The rotating output of a planetary gearbox takes torque from three planet pins and gives it to a belt pulley: 115 N m steady, 230 in a stop, with up to 950 N of belt pull at -22. Stations count from the gearbox's mounting face, positive inward. The pulley needs 20 h7 x 36 mm ending at -40, a 6 x 6 x 28 key starting 5 mm from the tip, and an M6 centre thread. Bearings are 25 x 47 x 12 from -0.5 to 11.5, with a 0.5 shim and a 25 x 1.2 circlip in front, and 30 x 55 x 13 from 28 to 41, already in the housing when the shaft is pressed in from behind. The pins, 12.035 mm, stand on a 43.2 mm circle; their planets' washers rest at 56. The sun's 23.2 mm end turns at 56.3. The housing bore is 73 mm behind 41. Yearly need: 1,500.

Shaft and carrier are one piece of tempered 42CrMo4, so no joint between them has to pass 230 N m. Even on the 16.5 mm circle left beside the keyway, that gives 16 x 230,000/(π x 16.5³) = 261 MPa of shear.

The diameters rise from the tip: 20, 25, 29, 30, 35. The 29 mm waist is the front bearing's shoulder, yet slips through the rear bearing as the shaft goes in. Undercuts beside both journals let the grinding wheel run out.

The carrier disc is 66 x 14 mm, giving the overhung pins a seat longer than their diameter. Its three 12 mm holes are reamed from the ground journals; they also nick the 35 mm shoulder in front. A 25 mm recess, 1.5 mm deep, widens the gap before the sun from 0.3 to 1.8 mm and holds one grinding centre. The other is in the threaded tip.

The part in CadQuery (millimetres):

```python
"""Output shaft. Keyed shaft and one-sided planet carrier in one.

Z is the shaft's axis: z = 0 is the gearbox's mounting face, +Z runs inward, toward the motor, and +X is up, where the key is.
"""

import math
import cadquery as cq

PILOT_L = 3
COLLAR_D, COLLAR_L = 25, 1
SHAFT_D, SHAFT_L = 20, 36
SHAFT_H7 = SHAFT_D - 0.01
KEY_W = 6
KEY_L = 28
KEY_FROM_TIP = 5
KEYWAY_W, KEYWAY_DEEP = KEY_W - 0.02, 3.5  # DIN 6885, P9: it grips the key
COLLAR_AT = -PILOT_L - COLLAR_L
TIP_AT = COLLAR_AT - SHAFT_L
KEY_AT = TIP_AT + KEY_FROM_TIP + KEY_L / 2
LEAD = 0.5  # lead-in chamfer of shaft ends, spigots and seats
BREAK = 0.2  # edge break
MOUTH = 0.3  # countersinks and small chamfers
ROOT, FINE_ROOT = 0.4, 0.2  # radii in turned corners, inside and outside the gearbox
RELIEF_W, RELIEF_DEEP, RELIEF_R, RELIEF_RAMP = 2.5, 0.3, 0.6, 15  # undercut DIN 509 E beside ground seats
DRILL_POINT = 140  # degrees, carbide drills
JOURNAL_FIT = 0.006  # the middle of k5
TIP_HOLE_D, TIP_HOLE_DRILL, TIP_HOLE_USEFUL, TIP_HOLE_DEEP = 6, 5, 16, 21  # DIN 332 D M6; useful: the thread's length; deep: that of the drilled hole
TIP_CENTRE_D = 9.6  # its 60 degree centre
OUT_BEARING_BORE, OUT_BEARING_WIDTH = COLLAR_D, 12  # 6005-2RS C4
CARRIER_BEARING_BORE, CARRIER_BEARING_WIDTH = 30, 13  # 6006-2RS C4
SHAFT_CLIP_GROOVE, SHAFT_CLIP_SLOT = 23.9, 1.3  # DIN 471; groove and slot: diameter and width of its groove
PIN_CLIP_D = 12  # DIN 471
SHAFT_SHIM_T = 0.5  # DIN 988, picked by thickness to take up the shaft circlip's play
MODULE = 0.8
SUN_TEETH, PLANET_TEETH, PLANETS = 27, 27, 3
ORBIT = MODULE * (SUN_TEETH + PLANET_TEETH) / 2
OUT_BEARING_AT, CARRIER_BEARING_AT = -0.5, 28
OUT_BEARING_END_AT = OUT_BEARING_AT + OUT_BEARING_WIDTH
SHIM_AT = OUT_BEARING_AT - SHAFT_SHIM_T
WAIST_D, WAIST_END_AT = 29, CARRIER_BEARING_AT - 3 * LEAD  # the output bearing's shoulder; the carrier bearing passes over it
SHOULDER_AT, SHOULDER_D = CARRIER_BEARING_AT + CARRIER_BEARING_WIDTH, 35
CARRIER_AT, CARRIER_D, CARRIER_T = SHOULDER_AT + 1, 66, 14  # the pins' seats stay shut under the rated torque
CARRIER_BACK_AT = CARRIER_AT + CARRIER_T
SUN_ROOM_D, SUN_ROOM_DEEP = 25, 1.5  # recess before the sun's end
CENTRE_D, CENTRE_DRILL, CENTRE_DEEP = 5.3, 2.5, 5  # DIN 332 A 2.5
PIN_HOLE_D = PIN_CLIP_D


def corner(d, z, chamfer=0, radius=0):
    return d, z, chamfer, radius


def half_section(*corners):
    """The sketch that a turned piece is revolved from; a corner is a diameter and a station."""
    points = [(d / 2, z) for d, z, _, _ in corners]
    section = cq.Sketch().polygon(points + points[:1])
    for d, z, chamfer, radius in corners:
        vertex = cq.selectors.NearestToPointSelector((d / 2, z, 0))
        if chamfer:
            section = section.vertices(vertex).chamfer(chamfer).reset()
        if radius:
            section = section.vertices(vertex).fillet(radius).reset()
    return cq.Workplane("XZ").placeSketch(section)


def groove(inner_d, outer_d, at, width):
    """The sketch of a turned groove from the station at toward the motor."""
    return half_section(corner(inner_d, at), corner(outer_d, at), corner(outer_d, at + width), corner(inner_d, at + width))


def undercut(seat_d, shoulder_at, way):
    """The corners from a shoulder to its seat, which lies on the side way (1 or -1) along Z."""
    floor_d, ramp = seat_d - 2 * RELIEF_DEEP, RELIEF_DEEP / math.tan(math.radians(RELIEF_RAMP))
    return [corner(floor_d, shoulder_at, radius=RELIEF_R), corner(floor_d, shoulder_at + way * (RELIEF_W - ramp)), corner(seat_d, shoulder_at + way * RELIEF_W)]


def cone_length(d, angle=DRILL_POINT):
    return d / 2 / math.tan(math.radians(angle / 2))


def drilled_hole(d, deep):
    """A hole down from z = 0, with the drill's point."""
    return half_section(corner(0, 0), corner(d, 0), corner(d, -deep), corner(0, -deep - cone_length(d))).revolve()


def blind_hole(d, drill, useful, deep):
    """A tapped hole down from z = 0, with its countersink."""
    thread = half_section(
        corner(0, 0), corner(d + 2 * MOUTH, 0), corner(d, -MOUTH), corner(d, -useful), corner(0, -useful)).revolve()
    return drilled_hole(drill, deep).union(thread)


def centre_hole(mouth_d, seat_d):
    """The 60 degree seat of a lathe centre, down from z = 0."""
    deep = cone_length(mouth_d - seat_d, 60)
    return half_section(corner(0, 0), corner(mouth_d, 0), corner(seat_d, -deep), corner(0, -deep)).revolve()


journal, rear_journal = OUT_BEARING_BORE + JOURNAL_FIT, CARRIER_BEARING_BORE + JOURNAL_FIT
room_at = CARRIER_BACK_AT - SUN_ROOM_DEEP
shaft = half_section(
    corner(0, TIP_AT), corner(SHAFT_H7, TIP_AT, chamfer=LEAD), corner(SHAFT_H7, COLLAR_AT, radius=FINE_ROOT),
    corner(journal, COLLAR_AT, chamfer=MOUTH), *reversed(undercut(journal, OUT_BEARING_END_AT, -1)),
    corner(WAIST_D, OUT_BEARING_END_AT, chamfer=BREAK), corner(WAIST_D, WAIST_END_AT), corner(rear_journal, CARRIER_BEARING_AT),
    *reversed(undercut(rear_journal, SHOULDER_AT, -1)), corner(SHOULDER_D, SHOULDER_AT, chamfer=BREAK),
    corner(SHOULDER_D, CARRIER_AT, radius=ROOT), corner(CARRIER_D, CARRIER_AT, chamfer=LEAD), corner(CARRIER_D, CARRIER_BACK_AT, chamfer=LEAD),
    corner(SUN_ROOM_D, CARRIER_BACK_AT), corner(SUN_ROOM_D, room_at), corner(0, room_at)).revolve()
shaft = shaft.cut(groove(SHAFT_CLIP_GROOVE, journal, SHIM_AT - SHAFT_CLIP_SLOT, SHAFT_CLIP_SLOT).revolve())

keyway = cq.Workplane("YZ", origin=(SHAFT_D / 2, 0, KEY_AT)).slot2D(KEY_L, KEYWAY_W, 90).extrude(-KEYWAY_DEEP)
shaft = shaft.cut(keyway)

tip_hole = blind_hole(TIP_HOLE_D, TIP_HOLE_DRILL, TIP_HOLE_USEFUL, TIP_HOLE_DEEP).union(centre_hole(TIP_CENTRE_D, TIP_HOLE_DRILL))
shaft = shaft.cut(tip_hole.rotate((0, 0, 0), (1, 0, 0), 180).translate((0, 0, TIP_AT)))

rear_centre = drilled_hole(CENTRE_DRILL, CENTRE_DEEP).union(centre_hole(CENTRE_D, CENTRE_DRILL))
shaft = shaft.cut(rear_centre.translate((0, 0, room_at)))

shaft = (
    shaft.copyWorkplane(cq.Workplane("XY", origin=(0, 0, CARRIER_BACK_AT)))
    .polarArray(ORBIT, 0, 360, PLANETS)
    .cskHole(PIN_HOLE_D, PIN_HOLE_D + 2 * MOUTH, 90, depth=CARRIER_BACK_AT - CARRIER_BEARING_AT)
)

result = shaft
```
